The blade of a robotic mower is carried by this piece on the motor's shaft. Positions count from the blade's seat toward the motor.

- Blade: centred on an 11 mm boss, 2 mm high; held by an M5 screw into the shaft's end, or by four M4 screws on a 33 or a 22 mm circle.
- Shaft: 8.98 mm, with its end at 3. Two flats, 90 degrees apart and 3.9 mm from the axis, are sunk between 4.8 and 9.2.
- A fixed ring, 18 mm inside and 22 mm outside, ends at 10.5. Spray should not get past it to the seal inside.
- The deck starts at 13.5, and its screw heads leave 46 mm free between them.
- Torque 0.9 N m both ways; strikes of 200 N upward and sideways.
- Customers remove it with a hex key.
- Wet grass. 20,000 a year.

A round piece with a close bore, at this volume, is turned from 6061-T6 bar and then drilled. It is 41 mm across and 12 mm thick, 1.5 mm short of the deck.

The 9 mm H7 bore slides on the shaft. Its floor rests on the shaft's end, so upward strikes don't load the fastening. Two M4 set screws at position 7 bear on the flats. Their flat points are 2.5 mm across, so with a lever of 1.25 mm each takes about 0.9/(2 × 0.00125) = 360 N at peak torque. The flats' ends stop the hub from sliding off.

The blade holes are threaded 7 mm deep, so they reach the set screws' level. I turn the pattern 18 degrees from the set screws, which leaves about 1 mm of metal beside both the inner and the outer holes.

A groove 17 to 23 mm across and 2 mm deep takes the fixed ring with 0.5 mm all round, as a labyrinth against spray.

The model, in CadQuery:

```python
"""Hub. Its z counts from the blade's face toward the motor."""

import cadquery as cq

M4 = (4, 0.7, 3.3)
M5_CLEAR = 5.5
COUNTERSINK = 0.35  # a side, beyond the thread
EDGE = 0.3  # broken edges and lead-ins
PILOT_D = 22
SEAL = (10, 18, 4)
HUB_D, HUB_L, HUB_GAP = 41, 12, 5
BOSS_D, BOSS_H = 11, 2
BLADE_HOLES, BLADE_TURN = 4, 18  # turned from the set screws, which pass between them
BLADE_CIRCLES = ((33, BLADE_TURN), (22, BLADE_TURN + 45))  # circle and turn of each set of M4
BLADE_TAPPED, BLADE_DRILLED = 7, 8.2
HUB_BORE = 9
HUB_BORE_L = 9
HUB_LEAD = 0.5
SET_ANGLES = (0, 90)
SET_Z = -10
SET_MOUTH = (4.2, 5)
MAZE_GAP, MAZE_DEPTH = 0.5, 2  # the pilot's end runs in a groove of the hub, which keeps grass and spray off the seal
MAZE_D = (SEAL[1] - 2 * MAZE_GAP, PILOT_D + 2 * MAZE_GAP)
FLAT_AT = 3.9


def section(*corners):
    """Half of a round piece's section, through corners (r, z)."""
    return cq.Workplane("XZ").polyline(corners).close()


def tapped_hole(thread, tapped, drilled):
    """A countersunk tapped hole from z = 0 upward, with the drilled end beyond the thread."""
    r, core = thread[0] / 2, thread[2] / 2
    return section(
        (0, 0), (r + COUNTERSINK, 0), (r, COUNTERSINK), (r, tapped),
        (core, tapped), (core, drilled), (0, drilled),
    ).revolve(360, (0, 0, 0), (0, 1, 0))


r, boss, bore, hole, floor = HUB_D / 2, BOSS_D / 2, HUB_BORE / 2, M5_CLEAR / 2, HUB_L - HUB_BORE_L
hub = section(
    (hole, -BOSS_H), (boss - EDGE, -BOSS_H), (boss, EDGE - BOSS_H), (boss, 0), (r - EDGE, 0), (r, EDGE), (r, HUB_L - EDGE), (r - EDGE, HUB_L),
    (bore + HUB_LEAD, HUB_L), (bore, HUB_L - HUB_LEAD), (bore, floor), (hole, floor),
).revolve(360, (0, 0, 0), (0, 1, 0))

blade_hole = tapped_hole(M4, BLADE_TAPPED, BLADE_DRILLED).val()
for circle, turn in BLADE_CIRCLES:
    hub = hub.cut(
        cq.Workplane("XY")
        .polarArray(circle / 2, turn, 360, BLADE_HOLES)
        .eachpoint(lambda loc: blade_hole.moved(loc))
    )

hub = hub.cut(
    cq.Workplane("XY", origin=(0, 0, HUB_L))
    .circle(MAZE_D[1] / 2)
    .circle(MAZE_D[0] / 2)
    .extrude(-MAZE_DEPTH)
)

side = cq.Workplane("YZ", origin=(r, 0, SET_Z + HUB_GAP + HUB_L))
set_mouth = side.circle(SET_MOUTH[0] / 2).extrude(-SET_MOUTH[1])
set_thread = side.circle(M4[0] / 2).extrude(-(r - FLAT_AT))
set_hole = set_mouth.union(set_thread)
for angle in SET_ANGLES:
    hub = hub.cut(set_hole.rotate((0, 0, 0), (0, 0, 1), angle))

result = hub
```
